- Mounts a small servo motor crosswise in a robot's forearm and sets the tension of its belt.
- Datum: motor axis, on the forearm's side face; u along the belt.
- Forearm: window 68 x 80 mm (u by v), with four M4 threads at u ±41, v ±22.
- Motor: behind the plate in the window. 60 mm square flange, 6 mm thick; pilot 50 mm, 3 mm high; four 4.5 mm holes on a 70 mm circle, on the diagonals. Its screws come from the motor's side.
- Pulley: starts 7 mm above the face, belt radius 11.5 mm.
- Adjustment: at least 1 mm each way along u.
- Peak motor torque 0.81 N·m.
- Two per robot, so 600 a year.

The belt needs a centre distance that can be set and then locked. Four slots do both: each lets the plate slide 1.5 mm either way along the belt, and its M4 screw clamps it. Four screws at 4 kN hold 4 × 4 × 0.15 = 2.4 kN by friction. The belt's working pull is only 0.81 / 0.0115 = 70 N.

The motor's screws come from behind, so the plate has to carry their threads. Steel 4 mm thick gives M4 5.7 turns and stays 3 mm below the pulley. It also clears the 3 mm pilot, which sits in a 50.3 mm hole.

At 98 x 64 mm the plate bridges the window and leaves about 4 mm of metal beyond each slot. Being flat, it is laser-cut complete with its slots, tapped, tumbled to take off the burrs, and zinc-plated.

The model, in build123d:

```python
"""Motor plate."""

import math
from typing import NamedTuple
from build123d import *

PITCH = {3: 0.5, 4: 0.7, 5: 0.8, 6: 1, 8: 1.25, 10: 1.5, 12: 1.75, 16: 2}  # ISO 261 coarse threads
CLEAR = {3: 3.4, 4: 4.5, 5: 5.5, 6: 6.6, 8: 9, 10: 11, 12: 13.5, 16: 18}
SLIDE_L, SLIDE_W, SLIDE_T, SLIDE_X, SLIDE_Z, SLIDE_TRAVEL = 98, 64, 4, 41, 22, 3  # sliding motor plates
SPINDLE_D = 8


class Servo(NamedTuple):
    square: float
    length: float
    pilot: float
    bolts: float
    screw: int
    flange: float
    shaft: float
    reach: float
    key: float


SERVO_100 = Servo(60, 86, 50, 70, 4, 6, SPINDLE_D, 20, 0)


def on_z(z, way=1, x=0, y=0):
    """A plane that looks along way * z; its coordinates are (x, way * y)."""
    return Plane((x, y, z), x_dir=(1, 0, 0), z_dir=(0, 0, way))


def polar(r, angle):
    return r * math.cos(math.radians(angle)), r * math.sin(math.radians(angle))


def ring(d, count, start=None):
    start = 180 / count if start is None else start
    return [polar(d / 2, start + 360 * k / count) for k in range(count)]


def grid(us, vs):
    return [(u, v) for k, u in enumerate(us) for v in (vs if k % 2 == 0 else vs[::-1])]


def corners(u, v):
    return grid((-u, u), (-v, v))


def rod(d, start, end, plane=Plane.XY, points=((0, 0),), mode=Mode.ADD):
    with Locations(*[plane.location * Pos(u, v, (start + end) / 2) for u, v in points]):
        Cylinder(d / 2, abs(end - start), mode=mode)


class Holes(NamedTuple):
    """Holes into a face: drilled, reamed or tapped, with a counterbore (diameter, depth) if sink is given."""

    name: str
    plane: Plane
    points: list
    d: float
    depth: float
    kind: str = "drill"
    through: bool = False
    sink: tuple = ()
    fine: float = 0

    @property
    def pitch(self):
        return self.fine or PITCH[self.d]

    @property
    def drill(self):
        return round(self.d - self.pitch, 2) if self.kind == "tap" else self.d - 0.2 if self.kind == "ream" else self.d

    @property
    def drill_depth(self):
        return self.depth + (0 if self.through or self.kind == "drill" else 2.5 * self.pitch if self.kind == "tap" else 1)

    def cut(self):
        rod(self.d, -self.depth, 1, self.plane, self.points, Mode.SUBTRACT)
        if self.drill_depth > self.depth:
            rod(self.drill, -self.drill_depth, 0, self.plane, self.points, Mode.SUBTRACT)
        if self.sink:
            rod(self.sink[0], -self.sink[1], 0.5, self.plane, self.points, Mode.SUBTRACT)

    def places(self, lift=0):
        """Where its screws stand, with their heads lift over the face."""
        return [self.plane.location * Pos(u, v, lift) for u, v in self.points]

    def threads(self):
        return [{"male": False, "d": self.d, "pitch": self.pitch, "from": list(a.position), "to": list(b.position)} for a, b in zip(self.places(), self.places(-self.depth))]


def tapped(name, plane, points, d, depth, through=False, fine=0):
    return Holes(name, plane, points, d, depth, "tap", through, fine=fine)


def machine(*features):
    for feature in features:
        feature.cut()


SLIDE_MOTOR = tapped("motor screws", on_z(SLIDE_T), ring(SERVO_100.bolts, 4), 4, SLIDE_T, through=True)

with BuildPart() as plate:
    with BuildSketch():
        RectangleRounded(SLIDE_L, SLIDE_W, 4)
        Circle(SERVO_100.pilot / 2 + 0.15, mode=Mode.SUBTRACT)
        with Locations(*corners(SLIDE_X, SLIDE_Z)):
            SlotCenterToCenter(SLIDE_TRAVEL, CLEAR[4], mode=Mode.SUBTRACT)  # the plate slides to tension the belt
    extrude(amount=SLIDE_T)
    machine(SLIDE_MOTOR)

result = plate.part
```
